In a telescopic column of hexagonal tubes, a thin wire rope that carries up to 220 N hangs from the top of the third tube and runs down inside the fourth; this part anchors it. Take the column's axis as datum, with y toward one flat. The third tube's flat lies at y = 85 mm, and its top end has two M5 threads at x = ±28, y = 77 mm, in ribs that reach inward to y = 71 mm. The rope's M3 threaded terminal must hang at x = 20, y = 46.5 mm, and another 1.5 mm rope passes freely at x = 20, y = 67.5 mm, where its 4.5 mm terminal also comes down when the column closes. When the column is closed, the next anchor comes down to 8 mm above the tube's end. Keep out of the middle, below y = 40 mm. 400 are needed a year.

With only 8 mm of height, a flat plate is the natural answer: 4 mm of S235, cut by laser, which leaves 4 mm free above it. The two M5 screws are countersunk so that nothing stands proud.

The plate is 76 mm wide over the screws and tapers on one side toward the terminal, ending at y = 40.5 mm. The terminal screws into an M3 thread through the full 4 mm. A 7 mm hole lets the other rope pass, and leaves its 4.5 mm terminal over 1 mm all round.

The plate bends most over the inner edge of the ribs, at y = 71 mm. There 220 N x 24.5 mm = 5.4 N m acts, which would give about 27 MPa if it spread over the full 76 x 4 mm. But the rope hangs close to one screw, and that side takes most of it. Even if the 14.5 mm between the 7 mm hole and the plate's edge bore it all, the stress would be about 140 MPa, and S235 yields at 235 MPa. The thread and the countersinks are drilled after cutting.

The part in CadQuery (millimetres):

```python
"""Anchor plate 3."""

import cadquery as cq

CLEAR = {3: 3.4, 4: 4.5, 5: 5.5, 6: 6.6, 8: 9, 10: 11, 12: 13.5, 16: 17.5}  # ISO 273, medium
SINK = 2.24  # head of an ISO 10642 screw, in diameters
SECTIONS = (254, 212, 170, 128, 76)  # across the flats
SECTION_WALL = 5
STAGE_ROPE_IN = 12.5
STAGE_PULLEY_R = 20
STAGE_PLATE_T = 4


def ports(across):
    """Screw ports in the flat of a column section."""
    return [(x, across / 2 - 8) for x in (-round(across / 6), round(across / 6))]


def stage_anchor(n):
    """On the strand that rises plumb from the pulley of section n."""
    return STAGE_PULLEY_R, SECTIONS[n] / 2 - SECTION_WALL - STAGE_ROPE_IN


n = 2

flat, half, (x, y) = SECTIONS[n] / 2, ports(SECTIONS[n])[1][0] + 10, stage_anchor(n + 1)

result = (
    cq.Workplane("XY")
    .polyline([(half, flat), (-half, flat), (-half, flat - 18), (x - 8, y - 6), (half, y - 6)])
    .close()
    .extrude(STAGE_PLATE_T)
    .edges("|Z")
    .fillet(3)
    .faces(">Z")
    .workplane(origin=(0, 0, 0))
    .pushPoints(ports(SECTIONS[n]))
    .cskHole(CLEAR[5], SINK * 5, 90)
    .pushPoints([stage_anchor(n)])
    .hole(7)
    .pushPoints([(x, y)])
    .hole(3)
)
```
